Above a robot's mast, a round neck turns in a drum and carries the camera head. A lip seal closes the gap, but rain running down the neck should never reach it. Please design the guard that sheds this water.

Heights are from the top of the drum's upstand, on the neck's axis. The upstand is a fixed ring round the opening, 62 mm outside, standing 2 mm above the drum's roof. The neck has a seat of 49.96 mm diameter, which ends at a 55 mm shoulder at height 2.5. A hardened sleeve, also 55 mm outside, is fitted on the same seat from below, and its end comes to height 1.

The neck turns without end, at up to 40° a second, and your part turns with it without touching the drum. It carries no load. Outdoors; 150 a year.

Water has to be led outward past the upstand and dropped on the drum's roof. A small cap on the neck does that: a disc with a skirt that hangs down outside the upstand.

The disc is 1.5 mm thick, which fills the space between shoulder and sleeve, so it is trapped there. Its bore of 50.1 mm leaves a thin gap for adhesive, which also stops water from creeping down the neck.

The skirt is 68 mm outside and 64 mm inside. It runs 1 mm clear of the upstand, at the side and above, and laps it by 1 mm, so drops cannot run straight in. Its lower edge stays 1 mm above the roof's highest part.

I turn it from 6061 bar in one chucking, so bore and skirt run true to each other, and part it off. Bare 6061 stands the weather.

The part in FreeCAD (millimetres):

```python
"""Slinger. Sealed to the neck, it throws the rain off beyond the drum's upstand, which its skirt laps.

z runs up the neck's axis from the floor under the robot; the top of the upstand, the brief's zero, lies at z = 748.
"""

import FreeCAD as App
import Part
from FreeCAD import Vector

LEAD_IN = 0.3
GLUE = 0.1
DRUM_TOP = 746
SEAL_SLEEVE, DRUM_COLLAR = (50, 20), (62, 2)  # bore and length of the seal's hard track; diameter and height of the upstand round the neck
SLINGER_D, SLINGER_T, SLINGER_GAP = 68, 1.5, 1
SLINGER_Z = DRUM_TOP + DRUM_COLLAR[1] + SLINGER_GAP

hem, top = DRUM_TOP + SLINGER_GAP, SLINGER_Z + SLINGER_T
rim = SLINGER_D / 2
skirt = DRUM_COLLAR[0] / 2 + SLINGER_GAP
bore = (SEAL_SLEEVE[0] + GLUE) / 2

# half section as (r, z); every square outer corner gets a lead-in
corners = [
    (rim - LEAD_IN, hem),
    (rim, hem + LEAD_IN),
    (rim, top - LEAD_IN),
    (rim - LEAD_IN, top),
    (bore + LEAD_IN, top),
    (bore, top - LEAD_IN),
    (bore, SLINGER_Z + LEAD_IN),
    (bore + LEAD_IN, SLINGER_Z),
    (skirt, SLINGER_Z),
    (skirt, hem + LEAD_IN),
    (skirt + LEAD_IN, hem),
]
outline = Part.makePolygon([Vector(r, 0, z) for r, z in corners + corners[:1]])
slinger = Part.Face(outline).revolve(Vector(0, 0, 0), Vector(0, 0, 1), 360)

result = slinger
Part.show(result)
```
